The loose cover of a robotic mower floats on three spring posts. This part tops each post and joins the spring to a socket in the cover.

Datum: centre of the ball joint, z up.

- Socket: spherical seat of 6.55 mm radius; its lip narrows to 5.95 mm radius at z = −2.9. The cover stays level while the post leans up to 26 degrees any way.
- Spring: 2 mm wire, 13 mm outside, closed end turn; its end face lies at z = −11.5. It must hold in tension without loose parts.
- A collar round the post ends the lean by touching this part just above the spring's end, at z = −9.5, where it must be 13 mm across.
- Loads: 57 N sideways at the ball, 55 N pull.
- Rain and dirt; size must not change when wet.
- 60,000 a year.

Leaning decides the neck. At 26 degrees an 8 mm neck reaches 5.86 mm from the axis at the socket's lip, just inside its 5.95 mm; a 9 mm neck would hit it. The ball is 13 mm across, 0.05 mm smaller in radius than its seat.

Below a 13 mm flange, a spigot 8.85 mm across enters the spring. One turn of rounded thread, 10 mm outside with 2 mm pitch, runs in behind the end turn and draws it against the flange. So the spring is its own nut.

A core hole of about 4 mm from below keeps the ball from sinking as it cools. The neck then sees 57 N x 8.5 mm on 46 mm³, about 10 MPa. Acetal slides in the socket and stays true in the wet. The mould parts along the axis, through ball and thread, with a pin for the hole.

The model, in CadQuery:

```python
"""Ball stud. Z is up; the ball's centre, the brief's datum, lies at z = 201.5 here."""

import math
import cadquery as cq

DRAFT = math.tan(math.radians(0.6))
STUD_Z = 190
STUD_FLANGE = 13
BALL_Z = 201.5
BALL_D = 13
SPIGOT, SPIGOT_THREAD = (8.85, 5), (10, 2, 3.6)  # a post spring's closed end is screwed on to it: pilot and length; outside, pitch and length of its one turn of round thread


def peg(d, root, tip, draft=DRAFT):
    """A boss or core pin along Z, d across at its tip."""
    profile = [(0, root), (d / 2 + abs(tip - root) * draft, root), (d / 2, tip), (0, tip)]
    return cq.Workplane("XZ").polyline(profile).close().revolve(360, (0, 0), (0, 1))


def helical(section, lead, z, start, angle):
    """A section (r, z) swept along a right-hand helix through angle; it begins at height z and the angle start."""
    helix = cq.Wire.makeHelix(lead, lead * angle / 360, section[0][0])
    ridge = cq.Workplane("XZ").polyline(section).close().sweep(helix, isFrenet=True)
    return ridge.rotate((0, 0, 0), (0, 0, 1), start).translate((0, 0, z))


def spigot_thread(z, start):
    """The ridge that runs in behind a post spring's end turn, and draws it on to the shoulder; at angle 0 its helix is at height z."""
    r, pitch = SPIGOT_THREAD[0] / 2, SPIGOT_THREAD[1]
    return helical([(r - 0.9, -0.65), (r - 0.55, -0.65), (r - 0.3, -0.35), (r, -0.1), (r, 0.1), (r - 0.3, 0.35), (r - 0.55, 0.65), (r - 0.9, 0.65)], pitch, z + pitch * start / 360, start, 340)


pilot, foot, neck = SPIGOT[0] / 2, STUD_Z - SPIGOT[1], 4
neck_top = BALL_Z - math.sqrt((BALL_D / 2) ** 2 - neck**2)  # where the neck meets the ball

stud = (
    cq.Workplane("XZ")
    .moveTo(0, foot)
    .lineTo(pilot - 0.3, foot)
    .lineTo(pilot, foot + 0.3)
    .lineTo(pilot, STUD_Z)
    .lineTo(STUD_FLANGE / 2, STUD_Z)
    .lineTo(STUD_FLANGE / 2, STUD_Z + 2)
    .lineTo(neck, STUD_Z + 3)
    .lineTo(neck, neck_top)
    .threePointArc((BALL_D / 2, BALL_Z), (0, BALL_Z + BALL_D / 2))
    .close()
    .revolve(360, (0, 0), (0, 1))
    .union(spigot_thread(STUD_Z - 3, 15))
    .cut(peg(4, foot, BALL_Z + 3))
)

result = stud
```
